Some laboratories lead the filtered air of their slide stainer into a building extract. For that, the machine's rear panel needs a stub that takes a hose.

- The hose has a bore of 115 mm and slips over the stub.
- The stub joins the flat outer face of the panel, which is 1.5 mm sheet steel. It surrounds a round field of air slots, 109 mm across, and must leave all of it open.
- The fan moves at most 135 m³/h, at room temperature. Traces of ethanol and xylene may remain in the air.
- A drain tail elsewhere on the back stands 36.5 mm out from the panel. The stub may stand out no further, so that it adds nothing to the machine's depth.
- 200 are needed a year.

A hose connection with no pressure to speak of needs only a plain ring. This one is sawn from S235 steel tube, welded to the panel and powder coated with it.

The outside diameter is 114 mm, which leaves the 115 mm hose 0.5 mm all round to slip on. The wall is 1.5 mm, the same as the panel. That makes the bore 111 mm, 1 mm clear of the slotted field all round. At full flow the air moves at 135 / 3,600 / 0.0097 m² = 3.9 m/s.

The ring is 30 mm long and ends 6.5 mm short of the drain tail. Both ends are cut square: one lies flat on the panel for the weld, the other receives the hose.

The model, in FreeCAD:

```python
"""Exhaust spigot. Takes a 115 mm hose, where the laboratory has an extract."""

import FreeCAD as App
import Part
from FreeCAD import Vector

THIN = 1.5
DUCT_D = 114
DUCT_L = 30

outer = Part.makeCylinder(DUCT_D / 2, DUCT_L)
bore = Part.makeCylinder(DUCT_D / 2 - THIN, DUCT_L + 2, Vector(0, 0, -1))

result = outer.cut(bore)
Part.show(result)
```
